- Job: the therapist walks behind a powered walking exoskeleton and steadies it, and its patient, by this grip on the spine.
- Datum: the spine's flat rear face, on its centre line, level with the lower mounting posts.
- Mounting: four posts, 16 mm across and 40 mm high, for M6 screws, at 67 mm either side and at heights 0 and 194 mm.
- Between them a cover stands 27 mm off the face, 55 mm to each side, from 76 to 182 mm high.
- Room: a heat sink ends 16 mm below the datum; a hand controller's cradle begins 209 mm above it.
- Load: 1,000 N in any one place, when a patient slumps and is caught.
- Bare hands, indoor use, disinfectant.
- 100 a year.

A closed frame gives a grip at any height and on either side, and it joins all four posts. It measures about 156 × 218 × 16 mm, which fits between heat sink and controller.

The bars are 20 mm wide. The side bars are the longest, with 194 mm between screws: 1,000 N in the middle give 1,000 × 194 / 4 = 48.5 N m. The rounded 20 × 16 mm section has about 767 mm³, so the stress is 63 MPa. Aluminium 6061-T6 carries that easily.

I mill the frame from 16 mm plate, as 100 a year don't pay for a casting tool. All rims are rounded by 4 mm from both sides for the palm. The screw heads sit in 11 mm counterbores, 7 mm deep, so that no head meets the hand. Anodising withstands wiping.

CAD program (build123d, mm):

```python
"""Handle. The brief's datum lies at x = 0, y = 211, z = 316; y points to the rear, away from the spine, and z up."""

import math
from build123d import *

TRAY_Y = (138, 211)
HANDLE_HALF, HANDLE_Z, HANDLE_BAR, HANDLE_OFF, HANDLE_T = 78, (304, 522), 20, 40, 16
HANDLE_SCREWS = [(x, z) for x in (-67, 67) for z in (316, 510)]
CLEAR = {2: 2.4, 3: 3.4, 4: 4.5, 5: 5.5, 6: 6.6, 8: 9}  # ISO 273 medium
Y = Vector(0, 1, 0)
DOWN = (Align.CENTER, Align.CENTER, Align.MAX)
CUT = Mode.SUBTRACT


class Rounded(BaseSketchObject):
    """A polygon through corners (x, y) or (x, y, radius)."""

    def __init__(self, *corners, mode=Mode.ADD):
        points, runs = [Vector(c[0], c[1]) for c in corners], []
        for k, corner in enumerate(corners):
            here, radius = points[k], corner[2] if len(corner) > 2 else 0
            back, on = (points[k - 1] - here).normalized(), (points[(k + 1) % len(points)] - here).normalized()
            half = math.radians(back.get_angle(on)) / 2
            reach = radius / math.tan(half)
            runs.append([here + back * reach, here + (back + on).normalized() * (radius / math.sin(half) - radius), here + on * reach] if radius else [here])
        edges = []
        for run, after in zip(runs, runs[1:] + runs[:1]):
            if len(run) > 1:
                edges.append(Edge.make_three_point_arc(*run))
            if (after[0] - run[-1]).length > 1e-6:
                edges.append(Edge.make_line(run[-1], after[0]))
        face = Face(Wire(edges))
        super().__init__(face if face.normal_at().Z > 0 else -face, mode=mode)


def both_sides(*corners):
    """The corners of an outline's +x half, followed by their mirror images."""
    return [*corners, *[(-c[0], *c[1:]) for c in reversed(corners)]]


def facing(point, out):
    return Location(Plane(origin=point, z_dir=out))


def at_y(y):
    """A sketch plane of x and z; it extrudes toward -y."""
    return Plane.XZ.offset(-y)


def bore(points, out, d, depth, lead=0.0):
    """Holes into a face that looks along out, with a 45 degree lead-in."""
    with Locations(*[facing(p, out) for p in points]):
        Cylinder(d / 2, depth, align=DOWN, mode=CUT)
        if lead:
            Cone(d / 2, d / 2 + lead, lead, align=DOWN, mode=CUT)


def on_y(points, y):
    return [(x, y, z) for x, z in points]


HANDLE_ROUND = 4

(low, high), half, bar, rear = HANDLE_Z, HANDLE_HALF, HANDLE_BAR, TRAY_Y[1] + HANDLE_OFF + HANDLE_T
with BuildPart() as handle:
    with BuildSketch(at_y(rear)):
        Rounded((0, low + 10, 150), *both_sides((half + 1, low - 3, 15), (half - 5, (low + high) / 2, 600), (half + 1, high, 15)))
        Rounded((0, low + bar + 10, 150), *both_sides((half - bar, low + bar, 13), (half - bar - 5, (low + high) / 2, 600), (half - bar, high - bar, 13)), mode=CUT)
    extrude(amount=HANDLE_T)
    rims = handle.edges().group_by(Axis.Y)
    fillet(rims[0] + rims[-1], HANDLE_ROUND)
    bore(on_y(HANDLE_SCREWS, rear), Y, CLEAR[6], HANDLE_T)
    bore(on_y(HANDLE_SCREWS, rear), Y, 11, 7)

result = handle.part
```
